A spring balancer helps a robot's shoulder lift its arm. Please design its outer body, which holds the springs and rocks on a side trunnion. Datum: where the trunnion's axis crosses the rod's axis; z runs along the rod toward the arm.

- The lid sits at z 254: Ø262 spigot, twelve M8 on Ø278. The springs press on it with up to 30 kN.
- The largest spring is Ø254 and the piston Ø252. The piston's back face comes as far as z −376, and the rod's end, Ø30, to z −380.
- The trunnion's flange lies 158 mm to the side at z 0: Ø40 pilot, six M12 on Ø124.
- A Ø146 cover with four M6 on Ø123 closes the back.
- The robot's turret is 188 mm from the rod's axis on the trunnion's side.

It works in paper dust, and 200 are needed yearly.

The body is a long pot with a thick pad on one side, which suits a ductile iron casting on a core. Only the mouth and the pad are milled.

The wall is 12 mm. At the Ø288 waist it has 10,400 mm² of section, so 30 kN pulls it with 3 MPa. Inside, the waist leaves 5 mm round the largest spring.

The trunnion pad works harder. The springs' force passes 158 mm from its face, a moment of 4.7 kN m. Four of the six screws resist it, 54 mm from the middle, and each sees 4,700 / (4 × 0.054) = 22 kN. The M12 threads therefore run right through the pad, in 28 mm of iron or more.

The mouth thickens to 18 mm to hold the M8 threads. Behind the piston's rim the inner floor lies at z −379, 3 mm past its last position. It falls away toward the middle, where the rod's end has room. A Ø100 port at the back leads the core out. Two vents underneath let the air breathe. Open holes would draw paper dust in to the springs each time the rod goes out, so both are G 1/8 threads, for sintered bronze breathers. These go in with thread sealant, as their shoulders can't lie flat on the round wall. Their shanks are no longer than the wall's 12 mm, which keeps them clear of the springs. Dust clogs them in time, so they are cleaned or renewed at each service.

CAD program (CadQuery, mm):

```python
"""Balancer can."""

from math import cos, radians, sin
import cadquery as cq

STOCK = 3  # on cast faces that are machined
LEAD = 1  # lead-in of seats and spigots
EDGE = 1
PITCH = {6: 1, 8: 1.25, 12: 1.75}
TAP_DRILL = {6: 5, 8: 6.8, 12: 10.2}
BREATHER = 9.728  # G 1/8, the thread of the vents' breathers
PORT_D = 100
COVER_D = 146
CAN_R = 149
CAN_WALL = 12
CAN_BACK = -398
CAN_FRONT = 254
CAN_MOUTH_R = 131
CAN_PAD_R, CAN_PAD = 80, 158
WAIST_R, WAIST, WAIST_BLEND = 144, (-200, 205), 24  # the can is slimmer between its back third and its mouth


def ring(radius, count, start=0):
    return [(radius * cos(radians(start + 360 * k / count)), radius * sin(radians(start + 360 * k / count))) for k in range(count)]


def spin(profile):
    """Revolves a profile (r, z) about Z; a third size rounds that corner."""
    sketch = cq.Sketch().polygon([p[:2] for p in profile + profile[:1]])
    for p in profile:
        if len(p) > 2:
            sketch = sketch.reset().vertices(cq.selectors.NearestToPointSelector((p[0], p[1], 0))).fillet(p[2])
    return cq.Workplane("XZ").placeSketch(sketch.reset()).revolve(360, (0, 0, 0), (0, 1, 0))


COVER_SCREWS = ring((PORT_D + COVER_D) / 4, 4, 45)
LID_SCREWS, TRUNNION_SCREWS = ring(CAN_MOUTH_R + 8, 12, 15), ring(62, 6, 0)
TRUNNION_PILOT = 40


def can_body():
    body = spin([
        (0, CAN_BACK), (COVER_D / 2 + 2, CAN_BACK), (CAN_R, CAN_BACK + 7, 22),
        (CAN_R, WAIST[0] - WAIST_BLEND, 40), (WAIST_R, WAIST[0], 40),
        (WAIST_R, WAIST[1], 40), (CAN_R, WAIST[1] + WAIST_BLEND, 40),
        (CAN_R, CAN_FRONT), (0, CAN_FRONT),
    ]).faces(">Z").edges().chamfer(EDGE)
    pad = (
        cq.Workplane("XY")
        .polyline([(0, -100), (CAN_PAD_R + 2, -100), (CAN_PAD_R, -CAN_PAD), (0, -CAN_PAD)])
        .close()
        .revolve(360, (0, 0, 0), (0, 1, 0))
        .faces("<Y").edges().chamfer(EDGE)
    )
    return body.union(pad)


def can_room():
    inner, waist, mouth = CAN_R - CAN_WALL, WAIST_R - CAN_WALL, CAN_MOUTH_R - STOCK
    return spin([
        (0, CAN_BACK), (PORT_D / 2, CAN_BACK), (PORT_D / 2, CAN_BACK + 14),
        (COVER_D / 2, CAN_BACK + 14), (inner, CAN_BACK + 20, 12),
        (inner, WAIST[0] - WAIST_BLEND, 40), (waist, WAIST[0], 40),
        (waist, CAN_FRONT - 58, 10), (mouth, CAN_FRONT - 34),
        (mouth, CAN_FRONT), (0, CAN_FRONT),
    ])


mouth = spin([
    (0, CAN_FRONT - 44), (CAN_MOUTH_R, CAN_FRONT - 44), (CAN_MOUTH_R, CAN_FRONT - LEAD),
    (CAN_MOUTH_R + LEAD, CAN_FRONT), (0, CAN_FRONT),
])

# blind M8 thread, 20 deep, with its tap drill below
core, floor = TAP_DRILL[8] / 2, -20 - 2 * PITCH[8]
lid_hole = spin([(0, floor - 0.6 * core), (core, floor), (core, -20), (4, -20), (4, 0), (0, 0)]).val()
lid = (
    cq.Workplane("XY", origin=(0, 0, CAN_FRONT))
    .pushPoints(LID_SCREWS)
    .eachpoint(lambda loc: lid_hole.moved(loc), useLocalCoordinates=True)
)

cover = cq.Workplane("XY", origin=(0, 0, CAN_BACK)).pushPoints(COVER_SCREWS).circle(6 / 2).extrude(14)

pilot = (
    cq.Workplane("XY")
    .polyline([
        (0, -CAN_PAD), (TRUNNION_PILOT / 2 + LEAD, -CAN_PAD), (TRUNNION_PILOT / 2, -CAN_PAD + LEAD),
        (TRUNNION_PILOT / 2, -CAN_PAD + 10), (0, -CAN_PAD + 10),
    ])
    .close()
    .revolve(360, (0, 0, 0), (0, 1, 0))
)
trunnion = cq.Workplane("XZ", origin=(0, -CAN_PAD, 0)).pushPoints(TRUNNION_SCREWS).circle(12 / 2).extrude(-46)

# underneath, for sintered bronze breathers
vents = (
    cq.Workplane("YZ", origin=(-CAN_R, 0, 0))
    .pushPoints([(0, CAN_BACK + 50), (0, CAN_FRONT - 80)])
    .circle(BREATHER / 2)
    .extrude(CAN_R - WAIST_R + CAN_WALL + 1)
)

can = can_body().cut(can_room())
for holes in (mouth, lid, cover, pilot, trunnion, vents):
    for tool in holes.vals():
        can = can.cut(cq.Workplane(obj=tool))

result = can
```
